In the middle of a controller's rocking arrow key sits a separate key that confirms a choice.

Datum: the tip of its switch, on the key's axis.

- Switch: tip 3.4 mm across, 1.6 N, 0.25 mm of travel.
- The rocker has a square bore of 11.4 mm with 1 mm corner radii. The bore runs from 2.6 to 6.6 mm above the datum.
- When an arrow is pressed, the rocker's middle sinks by up to 0.45 mm. That must not press this key.
- The rocker is all that keeps the key from falling out. The key is put in from behind.
- A finger must find it by touch, and it should not sink below the rocker before the switch is met.
- Room behind the rocker: 10 mm round the axis, as far as the arrows' feet.
- Dry rooms. Quantity: 1.

Since only the rocker can hold the key, it gets a collar behind the bore, 13 mm square and 1.4 mm thick. The collar lies 0.7 mm below the rocker at rest, so the rocker can sink its 0.45 mm without taking the key along.

The stem is 11 mm square with 1 mm corner radii, which leaves 0.2 mm on each side of the bore. It rises 5.7 mm above the collar, and so stands 1 mm above the rocker. The gap to the switch is 0.5 mm. No spring brings the key forward again: the switch gives back only its own 0.25 mm, so after a press the key can stay on the switch's tip. Even there it stands 0.5 mm above the rocker, and a finger finds it; a 5.2 mm stem would be level with the rocker, 0 mm proud.

Inside, the key is hollow, with 1.5 mm walls and roof, and open behind so that powder falls out. A 2.8 mm post in the middle carries the push from the roof straight to the switch.

One key needs no tool: it is sintered in PA12 with its face up.

CAD program (build123d, mm):

```python
"""Enter key."""

import functools
from build123d import *

BRICK_D = 40
BRICK_WALL = 1.8
BRICK_SEAM = 22.6
ENTER_KEY = 11
KEY_FLANGE = 1
KEY_PROUD = 1.2
KEY_TRAVEL, KEY_LIFT = 0.5, 0.7  # a key's way to its switch; the room between the rocker and the enter key's flange
KEY_SWITCH_H = 12
UP = (Align.CENTER, Align.CENTER, Align.MIN)


def level(z):
    return Plane.XY.offset(z)


FACE_INSIDE = BRICK_D - BRICK_WALL
SWITCH_TOP = BRICK_SEAM + KEY_SWITCH_H
KEY_AT = FACE_INSIDE - KEY_FLANGE
KEY_H = BRICK_D + KEY_PROUD - KEY_AT - KEY_FLANGE
KEY_NUB = KEY_AT - SWITCH_TOP - KEY_TRAVEL


@functools.cache
def make_enter_key():
    """Its flange lies under the rocker, on z = 0, which is 0.5 above the switch's tip at rest."""
    with BuildPart() as key:
        Box(ENTER_KEY + 2, ENTER_KEY + 2, KEY_NUB - KEY_LIFT, align=UP)
        with BuildSketch(level(KEY_NUB - KEY_LIFT)):
            RectangleRounded(ENTER_KEY, ENTER_KEY, 1)
        extrude(amount=KEY_LIFT + KEY_FLANGE + KEY_H + 2 * KEY_TRAVEL)  # still proud of the rocker when the key lies on its switch
        with BuildSketch():
            Rectangle(ENTER_KEY - 3, ENTER_KEY - 3)
            Circle(1.4, mode=Mode.SUBTRACT)
        extrude(amount=KEY_NUB + KEY_H + KEY_TRAVEL, mode=Mode.SUBTRACT)
    return key.part


result = make_enter_key()
```
